- Adapter that gives a facade robot's arm a standard tool face.
- Above: the arm's flat underside, a bar only 12 mm wide. Two M6 x 40 screws come down through its 28 mm depth, 50 apart along the bar.
- Below, 28 mm under the arm: a tool face to ISO 9409-1-50-4-M6. That means four M6 on a 50 circle at 45° to the bar, a 31.5 centring recess and a 6 mm dowel hole on the same circle, square to the bar.
- The tool weighs 2 kg and may pull in any direction as the foot turns.
- Rain and wash water.
- 20 a year.

The standard fixes the lower face and the arm fixes the height, so the simplest body is a turned ring: 63 outside, 31.5 inside, 28 high. The centring recess runs right through as one bore, which saves a step in turning and some weight.

The upper and lower threads share the 50 circle. Each is tapped 14 deep in a hole drilled 17, and two such holes in line would meet inside 28 mm. The upper pair therefore sits along the bar and the lower four at 45° to it, with the dowel hole in a free gap. The arm's screws reach 12 mm into their threads, two diameters, which suits 6061-T6. Outside each M6 there is 3.5 mm of metal.

CAD program (CadQuery, mm):

```python
"""Tool flange. z = 0 is on the facade's glass: the tool face lies at 72, the arm's underside at 100. The arm's bar runs along x."""

import cadquery as cq

EDGE = 0.5  # lead-in on bores and spigots
MAST_LOW = 100
TOOL_Z = 72
TOOL_D = 63
TOOL_PCD = 50
TOOL_RECESS = 31.5
PITCH = {6: 1}


top = cq.Workplane("XY", origin=(0, 0, MAST_LOW))
under = cq.Workplane(cq.Plane(origin=(0, 0, TOOL_Z), xDir=(1, 0, 0), normal=(0, 0, -1)))

piece = (
    cq.Workplane("XY", origin=(0, 0, TOOL_Z))
    .circle(TOOL_D / 2)
    .circle(TOOL_RECESS / 2)
    .extrude(MAST_LOW - TOOL_Z)
    .edges("%CIRCLE")
    .chamfer(EDGE)
)

# M6 taps: thread 14 deep, core three pitches deeper
piece = (
    piece.copyWorkplane(top)
    .polarArray(TOOL_PCD / 2, 0, 360, 2)
    .cboreHole(6 - PITCH[6], 6, 14, 14 + 3 * PITCH[6])
)
piece = (
    piece.copyWorkplane(under)
    .polarArray(TOOL_PCD / 2, 45, 360, 4)
    .cboreHole(6 - PITCH[6], 6, 14, 14 + 3 * PITCH[6])
)

# reamed dowel hole
piece = (
    piece.copyWorkplane(under)
    .pushPoints([(0, TOOL_PCD / 2)])
    .cboreHole(6 - 0.2, 6, 7, 7 + 1)
)

result = piece
```
